The lid of a skiing robot's body carries about 4 kg of equipment, with its mounts and guards. The origin is the body's middle, x forward, in mm. Two a year.

- Body rim: 742 × 334 outside, but 332 wide between x -215 and 215, on a foam gasket. M3 threads at x ±368, y ±40 and ±105; and at y ±161, x -10, ±140, ±240, ±335.
- M4 screws from below, as rectangles (x by y) about a centre: computer 84 × 134 at (153, 0); radio 72 × 160 at (-262, 12); camera arm 42 × 48 at (-178, 0); lidar pedestal 104 × 104 at (279, 0); receiver 24 × 54 at (300, 0).
- M4 through bolts: hood at x 80 and 180, y ±102.5; lidar cage at x 273 and 313, y ±112, and at (359, ±20).
- M20 cable glands: (86, 0), (250, 0), (-245, 138).
- A modem is stuck on at (-68, 3), 104 × 205.
- Snow, meltwater, falls; lifted off for service.

Everything sits on one flat face, so the lid is a flat sheet, cut by laser with all its holes in one pass. Changed equipment then means only a new cutting file.

Sheet of 5052-H32, 4 mm thick, weighs 2.6 kg before the holes and resists wet salt well. The equipment is light and its cases stiffen the sheet where they are bolted, so 2 mm would carry it at half the mass. But in a fall one foot of the lidar cage, 43 mm from the side wall, can take the robot's whole 56 kg. That alone would bend a 2 mm sheet to about 190 MPa, where it yields, and a landing brings more. At 4 mm it is under 50 MPa, so the sheet bears about four times the robot's weight on that foot; a harder landing still dents it. Twenty-two M3 screws round the rim press the gasket evenly. They are 10 mm long. The M4 screws from below and the hood's bolts are 12 mm long, and the cage's bolts 14 mm, which keeps their ends over 3 mm clear of the drives beneath.

- The outline is 742 × 329 mm: flush at the ends, and 2.5 mm inside the rim at each side, or 1.5 mm where the rim is narrower.
- M3 holes are 3.4 mm and the thirty M4 holes 4.5 mm, to take up errors between the many threads.
- Gland holes are 20.2 mm, and the glands seal on the flat sheet.
- The M4 holes lie inside the gasket, and meltwater would run past their screws on to the electronics. So every case and foot is set on a bead of neutral silicone sealant round each of its holes, and the ten through bolts of hood and cage have it under their heads too, where water would enter from above. Whatever is unbolted is bedded afresh.
- The modem's place has no holes, so its pad sticks all over.

It is anodised black.

The model, in FreeCAD:

```python
"""Deck. Its underside lies on z = 0, 56 mm above the body's middle; x and y are measured from that middle."""

import FreeCAD as App
import Part
from FreeCAD import Vector
from math import cos, radians, sin

CLEAR = {2: 2.4, 3: 3.4, 4: 4.5, 5: 5.5, 6: 6.6, 8: 9.0, 10: 11.0}
HIP_X = 435
MOUNT_Z = -10
MOUNT_T = 8
PAD_X = 62
BODY_X = HIP_X - PAD_X + MOUNT_Z + MOUNT_T
BODY_Y = 167
WALL_T = 12
DECK_T, DECK_Y = 4, 164.5  # in a fall one foot of the lidar cage can take the whole robot
DECK_SCREW_X, END_SCREW_Y, END_SCREW_INSET = (-335, -240, -140, -10, 140, 240, 335), (-105, -40, 40, 105), 3
DECK_GLAND_D = 20
DECK_GLANDS = {"hood": (86, 0, 4), "lidar": (250, 0, 4), "radio": (-245, 138, 2)}
RECEIVER = (300, 0, 40, 70, 26)  # of the radio stop, inside the pedestal
HOOD_PC = (153, 0, 100, 150, 60)
RADIO = (-262, 12, 88, 176, 38)
ARM_BASE = (-178, 0, 58, 64, 48)
PEDESTAL = (279, 0, 120, 120, 111)
HOOD_Y = 93
HOOD_FOOT = 16
HOOD_SCREW_X = (80, 180)
CAGE_X = 293
CAGE_R = 66
HOOP_Y = 112
FOOT_SPAN = 40


def polar(r, angle, x=0, y=0):
    return x + r * cos(radians(angle)), y + r * sin(radians(angle))


def grid_of(length, width, x=0, y=0):
    return [(x + i * length / 2, y + j * width / 2) for i in (-1, 1) for j in (-1, 1)]


def feet_of(unit, inset=8):
    """The four screws of a box (x, y, length, width, height)."""
    return grid_of(unit[2] - 2 * inset, unit[3] - 2 * inset, *unit[:2])


DECK_SCREWS = [(s * (BODY_X - END_SCREW_INSET), y) for y in END_SCREW_Y for s in (-1, 1)] + [(x, s * (BODY_Y - WALL_T / 2)) for x in DECK_SCREW_X for s in (-1, 1)]
HOOD_SCREWS = [(x, s * (HOOD_Y + HOOD_FOOT / 2 + 1.5)) for x in HOOD_SCREW_X for s in (-1, 1)]
CAGE_FEET = [(CAGE_X, -HOOP_Y, 0), (CAGE_X, HOOP_Y, 0), (CAGE_X + CAGE_R, 0, 90)]
CAGE_SCREWS = [polar(s * FOOT_SPAN / 2, a, x, y) for x, y, a in CAGE_FEET for s in (-1, 1)]
DECK_UNITS = (HOOD_PC, RADIO, ARM_BASE, PEDESTAL, RECEIVER)
holes = [(CLEAR[3], DECK_SCREWS), (DECK_GLAND_D + 0.2, [gland[:2] for gland in DECK_GLANDS.values()]),
         (CLEAR[4], HOOD_SCREWS + CAGE_SCREWS + [p for u in DECK_UNITS for p in feet_of(u)])]  # the M4 holes are ringed with sealant
length = 2 * BODY_X
width = 2 * DECK_Y
thickness = DECK_T

sheet = Part.makeBox(length, width, thickness, Vector(-length / 2, -width / 2, 0))
corners = [e for e in sheet.Edges if e.BoundBox.ZLength > thickness / 2]
sheet = sheet.makeFillet(3, corners)
drills = [Part.makeCylinder(d / 2, thickness + 2, Vector(x, y, -1)) for d, points in holes for x, y in points]

result = sheet.cut(drills)
Part.show(result)
```
